Track for one radial jaw of an air gripper, three per gripper, 1,500 a year. Millimetres: x outward from the gripper's axis, z up from the seat, y across.
- Seat: 25 wide between ledges 2.5 high.
- Fastening from below: M3 screws at x 16.5 and 30.5, y ±9.7, reaching z 4. A 3 mm pin at x 30.5, y 0 stands 3 high.
- Jaw: 12 wide, underside at z 4.2, 7 stroke. It rides on two rows of five 3 mm balls, 3.45 apart, at y ±6.25, z 6.6, between x 11.9 and 32.1. Strips 0.3 thick between jaw and guide space the balls.
- The jaw's lug, 7 × 5, hangs through the seat and sweeps x 8.6 to 23.4.
- Fingers pass over the guide at z 12.5.
- A neighbouring guide lies at 120° on each side, with an arm between them that widens outward from 3.8 to 5.3.
- Load: 7 N m that tips the jaw lengthwise. No play allowed.
- Coolant and chips; grinding wheels cut grooves of 3 mm or more.

The balls run directly in the guide, so it has to be hard and resist coolant. I mill it from 420 stainless flat bar, vacuum harden it, then grind base, sides and both ball grooves.

It is a channel 13 mm wide, which leaves 0.5 mm beside the jaw for the spacing strips. Each groove has two arcs of 1.56 mm radius, so a ball bears at 45° and carries load up, down and sideways. The end ball sees 7,000 × 6.9 / 238 = 203 N upright, or 287 N along its contact.

The height is 9 mm, 3.5 mm below the fingers. The floor is 3.7 mm thick above a 0.3 mm relief in the base, and has a window of 16 × 6.6 mm for the lug. The ledges locate the guide sideways with 0.04 mm of play, and the pin lengthwise. The M3 threads are blind, so they stay clear of the top. The inner corners are cut back to leave room for the arms beside the neighbouring guides.

The part in build123d (millimetres):

```python
"""Guide. Hardened channel with a ball groove in each wall; x counts from the cylinder's axis."""

from math import cos, radians, sin, tan
from build123d import *

EDGE = 0.3  # broken edges
PIVOT_R = 16
GUIDE_W, GUIDE_H, GUIDE_IN, GUIDE_OUT, GUIDE_CORNER = 25, 9, 6.5, 35, 11
GUIDE_PLAY = 0.04  # between the ledges, which locate it sideways
CHANNEL_W, FLOOR_H, TRACK_H, ROOT_FILLET = 13, 4, 6.6, 0.5
RELIEF_W, RELIEF_H = 11.5, 0.3
GUIDE_MARK_Y, GUIDE_MARK_W = -9.1, 1.1  # groove on the reference side
WINDOW_L, WINDOW_W, WINDOW_FILLET = 16, 6.6, 1.6
OUTER_SCREW_R, INNER_SCREW_R, GUIDE_SCREW_Y = 30.5, 16.5, 9.7  # four M3 from below
INNER_SCREW_L = 30
GUIDE_TAPPED = 4.8
GUIDE_DRILLED = 5.7
GUIDE_PIN_D = 3
GUIDE_PIN_PLAY = 0.15
TRACK_W, TRACK_Y = 3, 6.25
FLANK_R = 0.52 * TRACK_W
SCREW_D = 3
SCREW_L = 10
SCREW_DRILL = 2.5
GUIDE_SCREWS = ((OUTER_SCREW_R, SCREW_L), (INNER_SCREW_R, INNER_SCREW_L))
LOW = (Align.CENTER, Align.CENTER, Align.MIN)


def polar(r, angle, across=0):
    """The point r out along the angle, and across to its left."""
    a = radians(angle)
    return r * cos(a) - across * sin(a), r * sin(a) + across * cos(a)


def half_section(*corners):
    """Half of a turned section, from (diameter, height) corners."""
    with BuildSketch(Plane.XZ) as section:
        Polygon(*[(d / 2, z) for d, z in corners], align=None)
    return section.sketch


def blind_hole(d, depth, drill=None, drilled=None):
    """Corners of a hole that goes down from height 0 and ends in a 118 degree point; tapped, if it has a drill."""
    drill, drilled = drill or d, drilled or depth
    point = drill / 2 / tan(radians(59))
    step = [(drill, -depth), (drill, -drilled)] if drilled > depth else []
    return [(0, 0), (d, 0), (d, -depth), *step, (0, -drilled - point)]


def drilled(*corners):
    """The metal that a drill or tap takes out."""
    with BuildPart() as hole:
        revolve(half_section(*corners), Axis.Z)
    return hole.part


def guide_outline():
    half = (GUIDE_W - GUIDE_PLAY) / 2
    return [(GUIDE_OUT, -half), (GUIDE_OUT, half), (GUIDE_CORNER, half), (GUIDE_IN, CHANNEL_W / 2), (GUIDE_IN, -CHANNEL_W / 2), (GUIDE_CORNER, -half)]


def track_outline():
    """The way of one row of balls: two flanks in the guide, and two in the jaw."""
    with BuildSketch() as track:
        Circle(TRACK_W)
        for angle in range(45, 360, 90):
            with Locations(polar(FLANK_R - TRACK_W / 2, angle)):
                Circle(FLANK_R, mode=Mode.INTERSECT)
    return track.sketch


track = track_outline()
thread = drilled(*blind_hole(SCREW_D, GUIDE_TAPPED, SCREW_DRILL, GUIDE_DRILLED))
pin_r = (GUIDE_PIN_D + GUIDE_PIN_PLAY) / 2
with BuildPart() as guide:
    with BuildSketch():
        Polygon(*guide_outline(), align=None)
    extrude(amount=GUIDE_H)
    chamfer(guide.edges().filter_by(Axis.X), EDGE)
    # channel, ball grooves, relief and reference mark
    with BuildSketch(Plane.YZ):
        with Locations((0, FLOOR_H)):
            RectangleRounded(CHANNEL_W, GUIDE_H, ROOT_FILLET, align=(Align.CENTER, Align.MIN))
        with Locations((TRACK_Y, TRACK_H), (-TRACK_Y, TRACK_H)):
            add(track)
        Rectangle(RELIEF_W, 2 * RELIEF_H)
        with Locations((GUIDE_MARK_Y, GUIDE_H)):
            RegularPolygon(GUIDE_MARK_W / 2, 4)
    extrude(amount=GUIDE_OUT, mode=Mode.SUBTRACT)
    # window for the jaw's lug
    with BuildSketch():
        with Locations((PIVOT_R, 0)):
            RectangleRounded(WINDOW_L, WINDOW_W, WINDOW_FILLET)
    extrude(amount=FLOOR_H, mode=Mode.SUBTRACT)
    with Locations(*[Location((radius, side * GUIDE_SCREW_Y, 0), (180, 0, 0)) for radius, _ in GUIDE_SCREWS for side in (1, -1)]):
        add(thread, mode=Mode.SUBTRACT)
    # hole for the locating pin
    with Locations((OUTER_SCREW_R, 0, RELIEF_H)):
        Cylinder(pin_r, FLOOR_H, align=LOW, mode=Mode.SUBTRACT)
        Cone(pin_r + EDGE, pin_r, EDGE, align=LOW, mode=Mode.SUBTRACT)

result = guide.part
```
